In a two-stage belt drive this upright shaft carries both pulleys below its bearings and passes up to 7.2 N m from one to the other at about 930 rpm. From the underside of its housing (z = 0), two 6002 bearings (15 x 32 x 9 mm) sit at z = 3 to 12 and 28 to 37, and the pulleys, with 12 mm bores and 4 mm keyways, fill z = -4 to -51.5; the lower belt, centred at z = -37, pulls sideways with up to 450 N, and the upper one pulls the other way. It runs dry and reverses constantly, and the yearly need is 500.

Both pulleys overhang, so bending sets the diameter. At the top of the keyseat, 450 N x 31.5 mm = 14.2 N m acts on a section modulus of 132 mm³: 107 MPa, without the relief that the upper belt gives. Turned C45 carries that.

From the top there are two 15 mm journals with a 19 mm collar between them, then a 12 mm end. The inner rings turn under a belt pull that stays in one direction, so the journals are k5 and the rings are pressed on against the collar. The end is h7, so the pulleys slide on.

One key, 4 x 36 mm, drives both pulleys. The torque puts 7.2 / 0.006 = 1.2 kN on it.

The shaft ends at z = -50.5, 1 mm short of the pulleys. A washer under an M5 end screw therefore clamps the pulleys against the step, and not the shaft's own end.

The model, in build123d:

```python
"""Stage shaft."""

from functools import cache
from math import asin, cos, pi, radians, tan
from types import SimpleNamespace as Sizes
from build123d import *

def belt_stage(pitch, width, length, small, large):
    """A toothed belt on two pulleys, with the centre distance that its length gives."""
    r1, r2, centres = small * pitch / 2 / pi, large * pitch / 2 / pi, length / 2
    for _ in range(30):
        lean = asin((r2 - r1) / centres)
        centres = (length - r1 * (pi - 2 * lean) - r2 * (pi + 2 * lean)) / 2 / cos(lean)
    form, land, back, root, depth, tip = {3: ("GT", 0.38, 0.9, 0.85, 1.14, 0.25), 5: ("HTD", 0.57, 1.2, 1.55, 2.16, 0.48)}[pitch]  # ISO 13050, G3M and H5M
    return Sizes(form=form, pitch=pitch, width=width, face=width + 2, length=length, small=small, large=large, centres=centres, land=land, back=back, root=root, depth=depth, tip=tip, flare=6)


PITCH = {3: 0.5, 4: 0.7, 5: 0.8, 6: 1, 8: 1.25, 10: 1.5, 12: 1.75}
TAP_DRILL = {3: 2.5, 4: 3.3, 5: 4.2, 6: 5, 8: 6.8, 10: 8.5}
RUN_OUT, DRILL_POINT, LEAD_IN = 3, 140, 0.5  # pitches drilled beyond a thread; point angle; chamfer of every seat
KEY_SEAT = {4: 2.5, 5: 3, 6: 3.5}  # DIN 6885: depth in the shaft
DECK_Z = -19
SECOND_BELT = belt_stage(5, 25, 550, 20, 56)
LOWER_BELT_Z = -56
BEARING = Sizes(bore=15, d=32, w=9, race=10.2)  # 6002
BEARING_Z = (3, 28)
STAGE_SHAFT = Sizes(collar=19, end_d=12, step=-4, end=LOWER_BELT_Z - SECOND_BELT.face / 2 - DECK_Z, thread=8, key=(4, 36), key_z=-23.5)


def outline(points, plane=Plane.XY, radius=0):
    with BuildSketch(plane) as sketch:
        with BuildLine():
            Polyline(*points, close=True)
        make_face()
        if radius:
            fillet(sketch.vertices(), radius)
    return sketch.sketch


def half_section(points):
    """(radius, height) corners, to be revolved about z."""
    return outline(points, Plane.XZ)


def on(plane, points):
    return [plane.location * Pos(*point) for point in points]


def level(z, down=False):
    """A face at that height; from below, x stays and y turns over."""
    return Plane((0, 0, z), (1, 0, 0), (0, 0, -1 if down else 1))


def point_length(d, angle=DRILL_POINT):
    return d / 2 / tan(radians(angle / 2))


@cache
def tapped(size, depth):
    """A blind thread under z = 0, with its run-out and the drill's point."""
    core, end = TAP_DRILL[size] / 2, depth + RUN_OUT * PITCH[size]
    with BuildPart() as hole:
        revolve(half_section([(0, 0), (size / 2, 0), (size / 2, -depth), (core, -depth), (core, -end), (0, -end - point_length(2 * core))]), Axis.Z)
    return hole.part


def cut(shape, places):
    with Locations(*places):
        add(shape, mode=Mode.SUBTRACT)


def key_slot(shaft, width, length, z):
    """The floor of a keyseat on the +x side of a shaft."""
    with BuildSketch(Plane.YZ.offset(shaft / 2 - KEY_SEAT[width])) as sketch:
        with Locations((0, z)):
            SlotOverall(length, width, rotation=90)
    return sketch.sketch


def stage_section():
    """From the top down: two k5 journals with a collar between them, and the pulleys' h7 end."""
    s, journal, c = STAGE_SHAFT, BEARING.bore / 2 + 0.005, LEAD_IN
    top, end = BEARING_Z[1] + BEARING.w, s.end_d / 2 - 0.01
    return [(journal - c, top), (journal, top - c), (journal, BEARING_Z[1]), (s.collar / 2, BEARING_Z[1]), (s.collar / 2, BEARING_Z[0] + BEARING.w), (journal, BEARING_Z[0] + BEARING.w),
            (journal, s.step + c), (journal - c, s.step), (end, s.step), (end, s.end + c), (end - c, s.end)]


section = stage_section()
with BuildPart() as shaft:
    revolve(half_section([(0, section[0][1]), *section, (0, section[-1][1])]), Axis.Z)
    extrude(key_slot(STAGE_SHAFT.end_d, *STAGE_SHAFT.key, STAGE_SHAFT.key_z), STAGE_SHAFT.end_d, mode=Mode.SUBTRACT)
    cut(tapped(5, STAGE_SHAFT.thread), on(level(STAGE_SHAFT.end, down=True), [(0, 0)]))

result = shaft.part
```
